- Closes the bottom of a drone's speed controller box and carries its heat into the air below. The controller is limited to 26 A.
- Datum: the motor's axis, x outward.
- The box's rim runs through (-47, ±33), (47, ±33) and (79, ±19), with corner radii of 4, 6 and 3 mm. On the inner end it steps in to x -43.5 between y ±22.
- Four M4 screws at (±42, ±27) go through to the mount above.
- Two 2.2 mm tapping screws at (-39.5, 0) and (75, 0).
- The circuit board stands 2.8 mm above the inner face, on four press-in standoffs with 4.2 mm shanks at x -30 and 58, y ±17.5.
- A soft thermal pad, 24 x 36 x 3.5 mm, 3 W/mK, lies at x 40.
- Yearly need: 240.

Heat has to spread from a 24 x 36 mm pad over the whole underside, so the cover is bare aluminium. A plastic lid would trap it. The pad is squeezed from 3.5 to 2.8 mm and costs 0.0028 / (3 x 0.024 x 0.036) = 1.1 K per watt.

I cut the plate from 1.2 mm 5052 sheet. It stays flat, with no fins or folds, and one laser pass makes the outline and every hole. The outline follows the box's rim, including the step at the inner end, so no edge sticks out into the propeller wash.

The holes are 4.5 mm for the M4 screws, 2.4 mm for the tapping screws and 4.2 mm for the standoffs. Because the standoffs sit in this plate, the board and pad can be mounted on it first and go into the box as one unit.

CAD program (build123d, mm):

```python
"""Heat plate."""

from build123d import *

MOTOR_R = 755  # half the motor diagonal
CLEAR_M4 = 4.5
TUBE_TO = 711
SHELL_TO = TUBE_TO - MOTOR_R
SHELL_SIDE = 21.5
TRAY_L = 94
TRAY_W = 66
POST_X = 42
POST_Y = 27
ESC_NOSE_X = 79
ESC_NOSE_W = 38
HEAT_PLATE_T = 1.2
STANDOFF_D = 4.2
LID_SCREWS = [(-39.5, 0), (75, 0)]
LID_HOLE = 2.4
ESC_BOARD_X = 14
ESC_HOLES = [(x, y) for x in (-44, 44) for y in (-17.5, 17.5)]


def outline(corners, radius=0):
    """A face through corners (x, y) or (x, y, radius), rounded at each."""
    with BuildSketch(mode=Mode.PRIVATE) as sketch:
        with BuildLine():
            FilletPolyline([c[:2] for c in corners], radius=[c[2] if len(c) > 2 else radius for c in corners], close=True)
        make_face()
    face = sketch.face()
    return face if face.normal_at().Z > 0 else -face


def both_sides(half):
    """Corners on the +y side, followed by their mirror images."""
    return half + [(c[0], -c[1], *c[2:]) for c in reversed(half)]


POSTS = [(x, y) for x in (-POST_X, POST_X) for y in (-POST_Y, POST_Y)]


def esc_plan(inset=0):
    x, y, nose = TRAY_L / 2 - inset, TRAY_W / 2 - inset, ESC_NOSE_X - inset
    notch = SHELL_SIDE + 0.5 + inset  # round the end of the mount's shell
    return outline(both_sides([(SHELL_TO + 0.5 + inset, notch, 0.5), (-x, notch, 1), (-x, y, 4 - inset), (x + inset, y, 6),
                               (nose, ESC_NOSE_W / 2 - inset * 0.7, 3 - inset)]))


with BuildPart() as plate:
    extrude(esc_plan(), amount=HEAT_PLATE_T)
    with Locations(POSTS):
        Hole(CLEAR_M4 / 2)
    with Locations([(ESC_BOARD_X + x, y) for x, y in ESC_HOLES]):
        Hole(STANDOFF_D / 2)
    with Locations(LID_SCREWS):
        Hole(LID_HOLE / 2)

result = plate.part
```
